Two soft horizontal arms at the front of a soccer robot keep the ball between them. This part is the stiff middle of one arm. It stands square on a 2 mm bracket plate, held by an M5 screw through a slot 5.5 mm wide, which passes 9 mm beyond the plate and lets the arm be shifted by hand. A foam sleeve of 16 mm bore, 35 mm outside and 105 mm long must stay on it without glue, and a 3 mm end cap is held on its free end by another M5 screw that reaches 9 mm in. Another robot may knock the free end sideways with 50 N. Twelve a year, for use indoors.

A round bar does all of this: it fills the sleeve, and both screws lie on its axis. I take 6061, sawn, faced and turned to 16.5 mm. That is 0.5 mm more than the foam's bore, so the sleeve is stretched by 3% and grips by itself.

The length is 105 mm, the same as the sleeve's, so the end cap closes on bar and foam together. Each end has an M5 thread 12 mm deep for screws that reach 9 mm in.

The knock gives 50 N x 105 mm = 5.3 N m at the bracket. Even with the thread's hole in it, the bar sees only about 12 MPa there. The joint matters more: the flat end, 14.5 mm across inside its chamfer, has to stay pressed to the plate, and it rests there only on both sides of the slot: 87 mm2, with a section modulus of 130 mm3 against a knock along the slot. That takes 5.3 N m x 87 mm2 / 130 mm3 = 3.5 kN of screw tension. An M5 of class 8.8, tightened to 5.5 N m, gives about 5.5 kN, so the joint holds, but only if the screw is properly tightened. The 1 mm chamfers also let the foam slide on.

The part in CadQuery (millimetres):

```python
"""Arm core."""

import cadquery as cq

PITCH = {2.5: 0.45, 3: 0.5, 4: 0.7, 5: 0.8, 6: 1.0, 8: 1.25}  # ISO 261 coarse
END_THREAD = 12
ARM_L = 105
ARM_CORE_D = 16.5  # stretches the foam by 3%


def tapped(body, face, d, depth):
    """A blind thread, drilled three pitches deeper."""
    body = body.faces(face).workplane(origin=(0, 0, 0)).hole(d, depth)
    return (
        body.faces(face)
        .workplane(origin=(0, 0, 0))
        .hole(d - PITCH[d], depth + 3 * PITCH[d])
    )


core = (
    cq.Workplane("XY")
    .circle(ARM_CORE_D / 2)
    .extrude(ARM_L)
    .edges("%CIRCLE")
    .chamfer(1)
)
for end in ("<Z", ">Z"):
    core = tapped(core, end, 5, END_THREAD)

result = core
```
